Six transistors on a motor drive's circuit board give off up to 5 W. This part takes the heat to the housing and holds the board. Datum: the board's face, midway between its two mounting holes.

- Board: M2.5 screws, 34 mm apart along the lower edge, put in from the far side. The hot copper between them carries a soft thermal pad, 27 × 7 × 1.0 mm, which must be squeezed to 0.8 mm.
- Housing: two M3 threads in a flat face 15 mm to the rear, square to the board, 14.9 and 26.4 mm out from it. Their screws go in from the rear.
- Room: 21 mm forward, 22 mm to the rear, 4.5 mm down, 6.5 mm up, 36 mm out from the board. Forward of the housing's face it is only 11 mm out, as the face is the ends of two rails that run forward from there.
- 10,000 a year.

An L-shape does both jobs: one leg lies along the board, the other stands out to meet the housing's face. It lies in one plane, so it can be sawn from 8 mm flat bar and milled, without a die. 6061-T6 conducts well and holds threads.

The leg on the board is 40 mm long and 10 mm deep. A step 28 mm long and 0.8 mm deep is milled into its board side. The ends rest on the board, so the pad's squeeze depends on this one cut and not on screw torque. Each end carries an M2.5 thread, 5.5 mm deep.

The other leg is 5 mm thick and reaches 31 mm from the board, past both housing screws. Their heads are countersunk, as little room is left behind. At 5 W the bar loses about 7 K along the board and 8 K to the first screw.

The model, in CadQuery:

```python
"""Heat bar. Carries the drive board. Its pad lies on the copper lands that vias join to the transistors' drains,
and its tab, screwed to the housing's rails from behind, passes their heat on.
The origin is the brief's datum; x points forward, y up and z out from the board."""

from math import radians, tan
import cadquery as cq

PITCH = {2: 0.4, 2.5: 0.45, 3: 0.5, 4: 0.7}
CLEAR = {2: 2.4, 2.5: 2.7, 3: 3.4, 4: 4.3}
DRILL_POINT = 140
GASKET_GAP = 0.8
RAIL_XS = (1, -10.5)
BOARD_T = 1.6
BOARD_X = 17.5
BAR_MID, BAR_L, BAR_W, BAR_H, BAR_GAP_L, BAR_THREAD = 20.5, 40, 10, 8, 28, 5.5
TAB_T, TAB_L = 5, 31
FET_ROW = 4
BOARD_SCREW_PITCH = 34
BOARD_HOLES = [(BAR_MID + s * BOARD_SCREW_PITCH / 2, FET_ROW) for s in (-1, 1)]
ON_Z = (True, True, False)


def turned(*profile):
    """A solid of revolution about z through (radius, z) points."""
    return cq.Workplane("XZ").polyline(profile).close().revolve(360, (0, 0), (0, 1))


def blind_hole(d, depth, drill, room):
    """A hole up from z = 0: d to depth, then the drill's size for room, then its point."""
    floor = depth + room
    return turned((0, 0), (d / 2, 0), (d / 2, depth), (drill / 2, depth), (drill / 2, floor), (0, floor + point(drill)))


def point(drill):
    return drill / 2 / tan(radians(DRILL_POINT / 2))


def tapped_hole(d, depth):
    return blind_hole(d, depth, d - PITCH[d], 3 * PITCH[d])


TAB_HOLES = [(BOARD_X - BOARD_T - x, 0) for x in RAIL_XS]


def sunk_head(d):
    return 2.24 * d  # ISO 10642


part = (
    cq.Workplane("XY")
    .box(BAR_L, BAR_H, BAR_W, centered=ON_Z)
    .union(cq.Workplane("XY", origin=((TAB_T - BAR_L) / 2, 0, 0)).box(TAB_T, BAR_H, TAB_L, centered=ON_Z))
    .cut(cq.Workplane("XY").box(BAR_GAP_L, BAR_H, GASKET_GAP, centered=ON_Z))
)
for u, _ in BOARD_HOLES:
    part = part.cut(tapped_hole(2.5, BAR_THREAD).translate((u - BAR_MID, 0, 0)))

result = (
    part.copyWorkplane(cq.Workplane("ZY", origin=(-BAR_L / 2, 0, 0)))
    .pushPoints(TAB_HOLES)
    .cskHole(CLEAR[3], sunk_head(3), 90)
)
```
